The upper skin of a drone's centre wing is 1 mm ABS and would buckle in a 2.8 g pull-up, so five stiffeners run spanwise under it, 750 a year. From the aircraft's centre line, ribs stand at 89.7, 209 and 328 mm on both sides, with notches 4.4 mm wide and 6.1 mm deep that open toward the skin. The last ribs, with faces at 446.3 mm, have no notches. The stiffeners are bonded to skin and ribs. Each one carries an estimated 230 N of compression along its length, and weight matters.

Spruce is stiff along the grain for its weight and bonds well, and a plain strip can be sawn from stock. The section is 4 x 6 mm, set on edge: 4 x 6³ / 12 = 72 mm⁴ against bending away from the skin, where the same strip laid flat would have 32.

The longest bay is 179 mm, between the two middle ribs. Alone and free to turn at its ends, the strip buckles there at π² x 10,000 x 72 / 179² = 220 N, just about the load. The bonded skin and the strip's run on over the next ribs raise that, but the margin should be shown in a load test.

One strip of 892.2 mm crosses all six notched ribs without a joint and ends 0.2 mm short of the outer ones. It has no holes or tapers, so it drops into the notches either way round.

The part in build123d (millimetres):

```python
"""Upper stringer."""

from build123d import *

PLAY = 0.2
PLY = 3
PLY_THICK = 6
PANEL = 926
POD_NOTCH, BOOM_NOTCH = (88, 62), (25.5, 48)  # half width and depth, in the leading edge
STRINGER = (4, 6)  # spruce, which keeps the skins from buckling up to 2.8 g
BOOM_X = 475
HIGH = (Align.CENTER, Align.CENTER, Align.MAX)
POD_RIB_X = POD_NOTCH[0] + PLAY + PLY / 2
BOOM_RIB_X = BOOM_NOTCH[0] + PLAY + PLY / 2
CENTRE_BAY = (POD_RIB_X + PLY / 2 + PLAY, BOOM_X - BOOM_RIB_X - PLY / 2 - PLAY)  # between pod rib and boom rib
PANEL_BAY = (PLY_THICK + 2, PANEL - PLY - 1)  # between root rib and tip rib
STRINGER_L = {"Upper": 2 * CENTRE_BAY[1], "Lower": CENTRE_BAY[1] - CENTRE_BAY[0], "Panel": PANEL_BAY[1] - PANEL_BAY[0]}
kind = "Upper"

with BuildPart() as strip:
    Box(STRINGER_L[kind], *STRINGER, align=HIGH)

result = strip.part
```
